We need the head of an air-cooled 4.07 cc two-stroke, 4,000 a year. Heights run from the top of its gasket (18.1 to 24 mm across).
- Liner bore below: 17.99 mm. The piston's crown rises to 2.7 below the datum.
- Six M2.5 x 12 socket screws, heads 4.5 mm, on a 14 mm radius, the first 30 degrees from the shaft line. Their threads start 0.7 below and are 7.6 deep.
- A central 1/4-32 glow plug: 5.5 mm of thread, 0.7 mm washer, 8 mm hexagon turned by a socket.

Compression should be about 10 to 1 at a peak of 40 bar. Cooling air flows along the shaft. The case's fins below are 35 mm wide.

Heat and gas pressure share this part, so it is an A380 die casting with the fins along the die's pull and along the airflow. Eight fins stand 3.2 mm apart between two thicker outer ones, in a 35 mm outline that matches the case.

A 17.95 mm spigot centres the head in the liner. It is 2.2 mm long and leaves 0.5 mm above the piston's rim. The bowl, that gap and the plug's cavity hold about 0.44 cc, so compression is (4.07 + 0.44) / 0.44, about 10. The plug's seat is placed so that its thread ends flush with the bowl's roof. Spigot, sealing face, bowl and plug thread are cut in one chucking and so share one axis.

The screw seats lie 4.7 mm above the gasket, which leaves 6.6 mm of each screw in the case. A 14 mm well admits the plug's socket.

CAD program (CadQuery, mm):

```python
"""Cylinder head. z runs up from the crank's centre, with the top of the gasket at 47.2; x runs along the shaft."""

from math import cos, radians, sin, sqrt, tan
import cadquery as cq

BORE = 18
FIN_W, FIN_SIDE_R, FIN_CORNER_R = 35, 32.5, 4.5
HEAD_SCREW_R = 14
SCREW_HOLE = 2.7
LINER_TOP = 47
HEAD_GASKET = 0.2
HEAD_Z, SQUISH_Z, PLATE_Z, SEAT_Z, PLUG_Z, HEAD_TOP = LINER_TOP + HEAD_GASKET, 45, 51.1, 51.9, 53, 59.5
HEAD_GROOVE = (33, 48.6, 49.8)  # root diameter, from, to
HEAD_FINS, HEAD_FIN_PITCH, OUTER_FIN_Y, PLUG_WELL, SCREW_WELL = 8, 3.2, 13.5, 14, 5
PLUG_D = 6.35
BOWL = [(12, SQUISH_Z), (10.8, 47.4, 2), (PLUG_D, 48.2)]
HEAD_SCREWS = [(HEAD_SCREW_R * cos(radians(a)), HEAD_SCREW_R * sin(radians(a))) for a in range(30, 360, 60)]


def turned(profile):
    """Revolves a profile through (diameter, z[, corner radius])."""
    points = [(p[0] / 2, p[1]) for p in profile]
    sketch = cq.Sketch().polygon(points + points[:1])
    for d, z, radius in (p for p in profile if len(p) == 3):
        sketch = sketch.reset().vertices(cq.selectors.NearestToPointSelector((d / 2, z, 0))).fillet(radius)
    return cq.Workplane("XZ").placeSketch(sketch.reset()).revolve(360, (0, 0, 0), (0, 1, 0))


def ring(bore, outside, start, end):
    return turned([(bore, start), (outside, start), (outside, end), (bore, end)])


def fin_outline(z, inset=0):
    """The bowed square of head and fins."""
    side = FIN_W / 2 - inset
    offset = FIN_SIDE_R - FIN_W / 2
    corner = (sqrt(2 * (FIN_SIDE_R - inset) ** 2 - offset**2) - offset) / 2
    sketch = (
        cq.Sketch()
        .arc((corner, -corner), (side, 0), (corner, corner))
        .arc((corner, corner), (0, side), (-corner, corner))
        .arc((-corner, corner), (-side, 0), (-corner, -corner))
        .arc((-corner, -corner), (0, -side), (corner, -corner))
        .assemble()
        .vertices()
        .fillet(FIN_CORNER_R - inset)
        .reset()
    )
    return cq.Workplane("XY", origin=(0, 0, z)).placeSketch(sketch)


def head_fins():
    """The fins, before they are trimmed to the head's envelope."""
    fins = cq.Workplane("YZ")
    for i in range(HEAD_FINS):
        y = (i - (HEAD_FINS - 1) / 2) * HEAD_FIN_PITCH
        fins = fins.polyline(
            [(y + 0.82, PLATE_Z), (y + 0.6, HEAD_TOP + 1), (y - 0.6, HEAD_TOP + 1), (y - 0.82, PLATE_Z)]
        ).close()
    fins = fins.extrude(FIN_W, both=True)

    # these fins end at the corner screws
    fins = fins.cut(
        cq.Workplane("XY")
        .rarray(FIN_W, 5 * HEAD_FIN_PITCH, 2, 2)
        .box(FIN_W - 2 * HEAD_SCREWS[0][0], HEAD_FIN_PITCH, 2 * HEAD_TOP + 4)
    )

    # keeps a wall where these screws' wells cut into the next fin
    cone = cq.Solid.makeCone(SCREW_WELL / 2 + 0.9, SCREW_WELL / 2 + 0.6, HEAD_TOP + 1 - PLATE_Z)
    cones = (
        cq.Workplane("XY", origin=(0, 0, PLATE_Z))
        .pushPoints(HEAD_SCREWS)
        .eachpoint(lambda loc: cone.moved(loc), True)
    )
    walls = cq.Workplane("XY").box(FIN_W, 3 * HEAD_FIN_PITCH, 2 * HEAD_TOP + 4).intersect(cones)

    # thick outer fins
    outer_profile = (
        cq.Workplane("XZ")
        .polyline([(12.2, PLATE_Z), (10.4, HEAD_TOP - 0.4), (-10.4, HEAD_TOP - 0.4), (-12.2, PLATE_Z)])
        .close()
        .extrude(FIN_W, both=True)
        .edges("|Y and >Z")
        .fillet(1.5)
    )
    outer_fins = (
        cq.Workplane("YZ")
        .polyline(
            [
                (-OUTER_FIN_Y, PLATE_Z),
                (-OUTER_FIN_Y - (HEAD_TOP - PLATE_Z) * tan(radians(1.5)), HEAD_TOP),
                (-OUTER_FIN_Y - 5, HEAD_TOP),
                (-OUTER_FIN_Y - 5, PLATE_Z),
            ]
        )
        .close()
        .extrude(FIN_W, both=True)
        .intersect(outer_profile)
        .mirror("XZ", union=True)
    )
    return fins.union(walls).union(outer_fins)


def head_body():
    """Plate, fins and seats of the head, parted at the plate's middle."""
    middle = (HEAD_Z + PLATE_Z) / 2
    plate = (
        fin_outline(middle)
        .extrude((PLATE_Z - HEAD_Z) / 2, taper=2)
        .mirror("XY", (0, 0, middle), union=True)
    )
    crown = cq.Workplane("XZ", origin=(0, 0, HEAD_TOP - 150)).circle(150).extrude(FIN_W, both=True)
    fins = (
        fin_outline(PLATE_Z, 0.3)
        .extrude(HEAD_TOP - PLATE_Z + 1, taper=2.5)
        .intersect(crown)
        .faces(">Z")
        .edges()
        .fillet(1.5)
        .intersect(head_fins())
    )
    plug_boss = turned([(0, PLATE_Z), (PLUG_WELL + 1.4, PLATE_Z), (PLUG_WELL + 1, PLUG_Z), (0, PLUG_Z)])
    seats = (
        cq.Workplane("XY", origin=(0, 0, PLATE_Z))
        .pushPoints(HEAD_SCREWS)
        .circle((SCREW_WELL + 0.8) / 2)
        .extrude(SEAT_Z - PLATE_Z)
    )
    return plate.union(fins).union(plug_boss).union(seats)


head = (
    head_body()
    .union(ring(0, BORE - 0.05, SQUISH_Z, HEAD_Z))
    .cut(
        turned(
            [
                (0, SQUISH_Z),
                *BOWL,
                (PLUG_D, PLUG_Z),
                (PLUG_WELL, PLUG_Z),
                (PLUG_WELL, HEAD_TOP + 1),
                (0, HEAD_TOP + 1),
            ]
        )
    )
    .cut(ring(HEAD_GROOVE[0], 2 * FIN_W, *HEAD_GROOVE[1:]))
)

result = (
    head.copyWorkplane(cq.Workplane("XY", origin=(0, 0, HEAD_TOP + 1)))
    .pushPoints(HEAD_SCREWS)
    .cboreHole(SCREW_HOLE, SCREW_WELL, HEAD_TOP + 1 - SEAT_Z)
)
```
